In the nozzle of a water monitor, a round baffle 70 mm across stands in the outlet on a central rod. Something must hold the rod's upstream end in the middle of the water. Positions run downstream from a shoulder in the nozzle's barrel.

- Barrel: bore 68 mm up to the shoulder at 0, then 77 mm as far as 10.
- The next nozzle piece screws in, and its end face stops at 15. It is 80 mm outside and 68 inside.
- Rod: 16 mm across, its end at 12, tapped M8. It must run true to the barrel.
- Water: 80 L/s. The finished jet has a section of about 2,160 mm²; leave at least 2,400 mm² open here.
- The baffle may be pushed downstream by the full 1.6 MPa on its face.
- Grit in the water; parts must come apart for cleaning.
- Volume: 100 a year.

The load comes first: 1.6 MPa on a 70 mm face is 6.2 kN, pulling downstream. Three arms carry it from a 20 mm hub to a rim clamped between shoulder and end face. Each arm is 6 mm wide and 15 deep, edge-on to the flow. With about 2.05 kN each over a free length of 23.5 mm, held at both ends, the bending stress is 107 MPa. Stainless 304 bears that, and grit and water too.

The waterway between hub and a 67 mm rim stays open by about 2,740 mm², so the water is slower here than in the jet.

The rod must run true, so the 76.9 mm rim and the rod's seat, 16.05 mm and 3 deep, are turned in one chucking from a slice of bar. A 9 mm hole takes a screw from upstream, which makes the rod removable. The three openings are then milled. Their corners have a 4 mm radius, so that a stout cutter can reach through 15 mm.

CAD program (build123d, mm):

```python
"""Baffle spider."""

from build123d import *

CLEAR = {3: 3.4, 4: 4.5, 5: 5.5, 6: 6.6, 8: 9, 10: 11, 12: 13.5}  # ISO 273 medium
WATER_D = 68  # bore of the swivels and the nozzle
SPIDER_D = 77
SPIDER_T = 15
STEM_PILOT = 3
BAFFLE = dict(start=388, outer=[(22, 405), (70, 408), (70, 60, 412)], bore=[(16.05, 392), (CLEAR[8], 412)], edge=0)
DOWN = (Align.CENTER, Align.CENTER, Align.MAX)


def level(z):
    return Plane.XY.offset(z)


def holes(plane, points, d, depth):
    with Locations(*[plane.location * Pos(*p) for p in points]):
        Cylinder(d / 2, depth, align=DOWN, mode=Mode.SUBTRACT)


CENTRE = [(0, 0)]

with BuildPart() as spider:
    with BuildSketch() as star:
        Circle(SPIDER_D / 2 - 0.05)
        Circle(WATER_D / 2 - 0.5, mode=Mode.SUBTRACT)
        Circle(10)
        with PolarLocations(21, 3, 90):
            Rectangle(28, 6)
        fillet([v for window in star.face().inner_wires() for v in window.vertices() if abs(v.Y) > 0.1], 4)
    extrude(amount=SPIDER_T)
    Hole(CLEAR[8] / 2)
    holes(level(SPIDER_T), CENTRE, BAFFLE["bore"][0][0], STEM_PILOT)

result = spider.part
```
